- Joins a leg of a spraying drone to the skid that it stands on.
- Datum: on the skid's axis, under the leg's axis; z along the leg.
- The skid is an 18 mm round tube that passes straight through and is glued.
- The leg, 18 mm round with a 1.5 mm wall, stands square to the skid and ends 11 mm above its axis. An M3 screw, 30 long, crosses leg and joint 31 mm above the axis, at right angles to the skid.
- The leg leans 12° from upright, to the left or the right.
- A hard landing pushes 392 N down the leg and drags the skid sideways with 130 N. The ground is 20 mm below the skid's axis.
- Mud, water and stones; replaced when broken.
- 1,000 a year.

Glass-filled nylon is tough, doesn't corrode and moulds quickly; a thousand a year pay for a simple tool.

The skid is round, so the tee turns on it to suit the leg's lean before the glue sets. One shape therefore serves all four corners.

The leg must not rest on its screw. It stands on a ledge about 1.4 mm wide, 11 mm above the skid's axis: 392 N on 72 mm² is 5.5 MPa. At that height the drag and the leg's lean bend the socket with 130 × 31 + 392 × 2.3 = 4.9 N m, about 8 MPa.

Walls are about 2 mm. The bores start at 18.25 mm and widen by 0.5° towards their mouths, so that three cores can be drawn. Two drafted bosses give the screw's head and nut flat seats 24 mm apart. Its 3.4 mm hole is drilled after moulding.

The model, in FreeCAD:

```python
"""Skid tee."""

import math
import FreeCAD as App
import Part
from FreeCAD import Vector


def tan(degrees):
    return math.tan(math.radians(degrees))


CLEAR = {3: 3.4, 4: 4.5, 5: 5.5, 6: 6.6}
TUBE_PLAY = 0.25  # over a drawn tube's nominal size
LEG_D = 18
TEE_D, TEE_RUN, TEE_H, TEE_SEAT, TEE_BOLT, TEE_FLAT = 23, 36, 44, 11, 31, 12
X, Y, Z = Vector(1, 0, 0), Vector(0, 1, 0), Vector(0, 0, 1)


def taper(diameter, height, draft, base, axis):
    """A drafted boss that stands on base and narrows away from it."""
    return Part.makeCone(diameter / 2, diameter / 2 - height * tan(draft), height, base, axis)


def tee_skin():
    outer = TEE_D / 2
    run = Part.makeCylinder(outer, TEE_RUN - 4, Y * (2 - TEE_RUN / 2), Y)
    parts = [Part.makeCone(outer, outer - 1, 2, way * (TEE_RUN / 2 - 2), way) for way in (Y, -Y)]
    parts.append(Part.makeCylinder(outer - 0.3, TEE_H - 2))
    parts.append(Part.makeCone(outer - 0.3, outer - 1.3, 2, Z * (TEE_H - 2), Z))
    for way in (X, -X):
        parts.append(taper(9, TEE_FLAT, 3, Z * TEE_BOLT, way))
    return run.multiFuse(parts).removeSplitter()


def tee_cores():
    """The two halves of the skid's bore, and the leg's."""
    bore = (LEG_D + TUBE_PLAY) / 2
    run = [Part.makeCone(bore, bore + TEE_RUN / 2 * tan(0.5), TEE_RUN / 2, Vector(), way) for way in (Y, -Y)]
    branch = [
        Part.makeCone(bore - 1.7, bore - 1.5, TEE_SEAT),
        Part.makeCone(bore, bore + (TEE_H - TEE_SEAT) * tan(0.5), TEE_H - TEE_SEAT, Z * TEE_SEAT, Z),
    ]
    return run + branch


tee = tee_skin()
for core in tee_cores():
    tee = tee.cut(core)
bolt = Part.makeCylinder(CLEAR[3] / 2, 2 * (TEE_FLAT + 1), Vector(-TEE_FLAT - 1, 0, TEE_BOLT), X)
tee = tee.cut(bolt)

result = tee.removeSplitter()
Part.show(result)
```
